An unmanned litter boat carries a satellite aerial on its deck, under a screw-on cover. This part holds both to the deck. Heights are from its underside.

- Deck: gently curved plastic, bedded in sealant, with a 24 mm hole on the axis and four M4 clearance holes on a 112 mm circle. With 2 mm of thread past their nuts, the M4 x 20 screws leave 4.8 mm for what they clamp above the sealant.
- Aerial: base 60 mm across and 22 mm high, M12 x 1 stud 14 mm long, with a 16 mm nut below that lies in the deck's hole.
- Cover: female M80 x 2. Its rim, 90 mm across, closes on a flat seal 1.25 mm thick when squeezed. Its thread runs from 4 to 20.5 mm above the rim, and there is room for a spigot up to 25 mm.
- It must not screen the aerial.
- Sea spray and sun. It carries only aerial and cover.
- 60 a year.

The part has to seal, carry a fine thread and let radio through, so I turn it from ASA bar. Turning gives a true thread and a flat seal face without a mould, and ASA stands the sun.

The flange is 133 mm across and 4 mm thick, inside the 4.8 mm that the screws allow, with four 4.5 mm holes on the 112 mm circle. A body of 92 mm rises to 22 mm and gives the 90 mm rim its seat.

Above it stands the M80 x 2 spigot, 16 mm tall. A relief 4.5 mm long and 77 mm across lets the threading tool run out, and a 1.5 mm chamfer starts the cover. About 9 mm of full thread engages, more than four turns.

The 68 mm bore leaves 4 mm round the aerial. Its floor is 6 mm thick with a 12.5 mm hole, so 8 mm of the stud comes out below for the nut.

CAD program (CadQuery, mm):

```python
"""Dome ring."""

import cadquery as cq

M4_CLEAR = 4.5
RING_D = 133
RING_T = 4
RING_BODY_D = 92
RING_H = 22
RING_BOLT_R = 56
RING_FLOOR = 6
DOME_THREAD = 80
DOME_SPIGOT = 16
RING_BORE = 68
DOME_RELIEF = 4.5
RELIEF_DEPTH = 1.5
THREAD_LEAD = 1.5
AERIAL_HOLE = 12.5

top = RING_H + DOME_SPIGOT
spigot = (
    cq.Workplane("XY")
    .circle(DOME_THREAD / 2)  # M80 x 2
    .extrude(top)
    .faces(">Z")
    .edges()
    .chamfer(THREAD_LEAD)
)
relief = (  # thread relief
    cq.Workplane("XY", origin=(0, 0, RING_H))
    .circle(DOME_THREAD / 2)
    .circle(DOME_THREAD / 2 - RELIEF_DEPTH)
    .extrude(DOME_RELIEF)
)
bore = cq.Workplane("XY", origin=(0, 0, RING_FLOOR)).circle(RING_BORE / 2).extrude(top)

ring = (
    cq.Workplane("XY")
    .circle(RING_D / 2)
    .extrude(RING_T)
    .union(cq.Workplane("XY").circle(RING_BODY_D / 2).extrude(RING_H))
    .union(spigot)
    .cut(relief)
    .cut(bore)
    .faces("<Z")
    .workplane(origin=(0, 0, 0))
    .hole(AERIAL_HOLE)
    .faces("<Z")
    .workplane(origin=(0, 0, 0))
    .polarArray(RING_BOLT_R, 45, 360, 4)
    .hole(M4_CLEAR)
)

result = ring
```
